A solid-state relay switches the incubator's two 700 W heaters, and it must be kept cool in a bay with no fan of its own. Design the part that carries it and takes its heat.

The current is 1,400 W / 230 V = 6.1 A. At a drop of about 1.2 V the relay gives off 7 W for as long as the heaters are on.

All positions are from the relay's centre. Its base is 45 mm wide and 60 mm high, with M4 clearance holes 23.8 mm above and below the centre; the base is 2 mm thick there. Behind the part is an upright steel bulkhead with 3.2 mm pilot holes 31 mm to the left and right. From bulkhead to rear cover there are 55.5 mm, of which the relay takes 23 mm. Another relay begins 50 mm to one side. Air in the bay rises freely. Quantity: 1,500 a year.

Seven watts can leave by natural convection if the air has upright channels to rise in. One constant section gives fins, relay seat and feet together, so I saw 90 mm lengths from an aluminium 6063 extrusion, then drill and tap them.

The seat is 50 mm wide and 6 mm thick, enough thread for the relay's M4 screws. Four 2.5 mm fins and two 3 mm outer legs stand toward the bulkhead, about 7 mm apart. The middle gap lies behind the tapped holes, so no fin is drilled. The legs end in 2 mm feet that reach out beside the relay, where a screwdriver gets at their screws.

The section has about 292 mm of cooled outline: × 90 mm = 0.026 m². At 7 W/m²K the sink runs 7 / (0.026 × 7) = 38 K above the bay's air, an estimate to be tested.

It is 25 mm deep. With the relay that makes 48 mm, 7.5 mm short of the cover.

The model, in FreeCAD:

```python
"""Heat sink. Its fins stand upright, toward the bulkhead at y = 0."""

import FreeCAD as App
import Part
from FreeCAD import Vector

CLEAR = 4.5
RELAY_HOLES, SINK_H, SINK_L, SINK_HOLES = [(0, -23.8), (0, 23.8)], 25, 90, [(-31, 0), (31, 0)]

SINK_HALF = [(3.5, 19), (3.5, 2), (6, 2), (6, 19), (13, 19), (13, 2), (15.5, 2), (15.5, 19), (22, 19), (22, 0), (37, 0), (37, 2), (25, 2), (25, SINK_H)]
SINK_SECTION = SINK_HALF + [(-x, z) for x, z in SINK_HALF[::-1]]

points = [Vector(x, y, -SINK_L / 2) for x, y in SINK_SECTION]
section = Part.Face(Part.makePolygon(points + points[:1]))
part = section.extrude(Vector(0, 0, SINK_L))

for places, d in ((SINK_HOLES, CLEAR), (RELAY_HOLES, 4)):  # M4
    for x, z in places:
        part = part.cut(Part.makeCylinder(d / 2, SINK_H + 2, Vector(x, -1, z), Vector(0, 1, 0)))

result = part
Part.show(result)
```
